A 4 mm aluminium rod, 131 mm long, stands upright on a drone's arm and carries a receiver and its seat, about 30 g in all, at its top. Its foot rests on the flat top of a clamp block that measures 31 mm across the arm and 7 mm along it. Two M3 bolts with 7 mm washers come through the foot, 12.5 mm to each side of the rod. One of them also draws the clamp shut on the arm, and both take 0.2 N m over their lock nuts' running torque. A hard landing can load the top with 0.9 N sideways. The receiver's 2.5 mm lead winds down the rod and must be secured to the arm here; 45 mm are free each way along the arm. The yearly need is 20.

The sideways load makes only 0.9 N x 135 mm = 0.12 N m at the foot. Each bolt presses with about 0.2 N m / (0.2 x 3 mm) = 330 N, which is 12 MPa under its washer. Nylon is strong enough for both. A base, a socket and a lead rest in one piece suit powder printing, which needs no supports, as the loose powder carries the part.

The base is 31 x 11 mm and 3 mm thick, with 3.4 mm bolt holes. It covers the clamp's length and supports all but the outer 0.5 mm of each washer.

The rod stands on the base in a socket 8 mm deep. At 4.4 mm the bore leaves 0.2 mm all round for adhesive, and a small chamfer leads the rod in. The boss tapers from 10 mm at the root, where bending is greatest, to 8 mm at the top, and it stays clear of the washers.

A tongue 40 mm long, 8 mm wide and 1.5 mm thick lies along the arm. It reaches 14.5 mm past the base each way, so a cable tie can hold the lead there.

CAD program (CadQuery, mm):

```python
"""Mast foot."""

import cadquery as cq

M3_FREE = 3.4
EDGE = 0.3
PRINT_PLAY = 0.4
ROOT_CLAMP_L = 31
ROOT_BOLT_Y = 12.5
MAST_D = 4
FOOT_W = 11
FOOT_T = 3
FOOT_BOSS_D = 9
FOOT_H = 11
FOOT_TONGUE = (40, 8, 1.5)


def half_section(*points):
    """Half the section of a round piece, as (radius, z)."""
    return cq.Workplane("XZ").polyline(points).close()


def make_mast_foot():
    foot = (
        cq.Workplane("XY")
        .rect(FOOT_W, ROOT_CLAMP_L)
        .extrude(FOOT_T)
        .edges("|Z")
        .fillet(3)
        .faces(">Z")
        .workplane()
        .pushPoints([(0, ROOT_BOLT_Y), (0, -ROOT_BOLT_Y)])
        .hole(M3_FREE)
    )
    # the tongue along the arm, for tying down the lead
    tongue = cq.Workplane("XY").slot2D(*FOOT_TONGUE[:2]).extrude(FOOT_TONGUE[2])
    socket = (MAST_D + PRINT_PLAY) / 2
    boss = half_section(
        (socket, FOOT_T),
        (FOOT_BOSS_D / 2 + 0.5, FOOT_T),
        (FOOT_BOSS_D / 2 - 0.5, FOOT_H),
        (socket + EDGE, FOOT_H),
        (socket, FOOT_H - EDGE),
    ).revolve(360, (0, 0, 0), (0, 1, 0))
    return foot.union(tongue).union(boss)


result = make_mast_foot()
```
